Ten of these connect the outside leads of a battery amplifier, so 20,000 are needed a year. Each stands in a 5.9 mm hole through a 6 mm phenolic panel. Above the panel, a hand-turned cap with an M4 thread 9.5 mm deep and a foot 16 mm across must clamp bare wire of 0.5 to 1.6 mm, and must stay well engaged when opened by 2 mm. Below it come a 0.8 mm washer, an M4 nut of 3.2 mm, a 0.5 mm solder lug and a second such nut. The stud carries up to 2.4 A, and must not turn with its cap. Three of the ten, the plate battery's plus and both outputs, stand at 130 V. The room is dry.

Twenty thousand a year justifies cold heading: brass C260 wire is extruded to two shanks, its base is upset, and the threads are rolled, with little waste.

The base, 10 mm across and 1.5 mm high, is the wire's seat. Under it a knurled neck of 6 mm bites into the 5.9 mm hole for 4 mm and takes the cap's torque.

Panel, washer, nuts and lug add up to 13.7 mm, so the lower shank is 16 mm long. The upper one is 8 mm, short enough not to bottom in the cap. With the cap 2 mm open, 6 mm of thread still holds, which is eight turns.

A rolled thread can't run right up to the base, and a plain shank there would stop the cap above a thin wire. The last 1.2 mm is therefore relieved to 3.1 mm, under the cap's thread. Heading dies can't form a neck thinner than the shank beyond it, so it is turned before the thread is rolled.

The base is bare, and at three posts it stands at 130 V. If it were 15 mm across and 4 mm high, a finger could touch it, only 0.5 mm inside the edge of the cap's foot. At 10 mm it lies 3 mm inside that edge, and with the thickest wire clamped the foot is 3.1 mm above the panel, too low for a fingertip to reach in so far. The seat is still 3 mm wide round the relief, nearly twice the thickest wire. At these three posts the wire must be insulated up to the foot. The plate battery must be disconnected before their caps are loosened, as that opens the gap, and the bare end of a wire drawn out can still be at 130 V.

The part in CadQuery (millimetres):

```python
"""Post stud. M4 at both ends of the base that the wire is clamped on."""

import cadquery as cq

PITCH = {2: 0.4, 2.5: 0.45, 3: 0.5, 4: 0.7}
BASE_D, BASE_H, BASE_EDGE, STUD_UP, STUD_DOWN = 10, 1.5, 0.3, 8, 16  # low and well inside the cap's foot, so that no finger reaches the base
KNURL_D = 6
KNURL_H = 4
STUD_BLANK = 4 - 0.65 * PITCH[4]  # before the threads are rolled
RELIEF_D, RELIEF_L = 3.1, 1.2  # under the cap's thread, so that the cap screws right down on a thin wire or tag

base = cq.Workplane("XY").circle(BASE_D / 2).extrude(BASE_H).edges("%CIRCLE").chamfer(BASE_EDGE)

lower = (
    cq.Workplane("XY", origin=(0, 0, -STUD_DOWN))
    .circle(STUD_BLANK / 2)
    .extrude(STUD_DOWN)
    .union(
        cq.Workplane("XY", origin=(0, 0, -STUD_DOWN))
        .circle(2)
        .extrude(STUD_DOWN - KNURL_H - PITCH[4])
    )
)
knurl = cq.Workplane("XY").circle(KNURL_D / 2).extrude(-KNURL_H)  # the knurl is drawn plain

upper = (
    cq.Workplane("XY", origin=(0, 0, BASE_H))
    .circle(RELIEF_D / 2)
    .extrude(STUD_UP)
    .union(
        cq.Workplane("XY", origin=(0, 0, BASE_H + RELIEF_L))
        .circle(2)
        .extrude(STUD_UP - RELIEF_L)
    )
)

result = base.union(lower).union(knurl).union(upper)
```
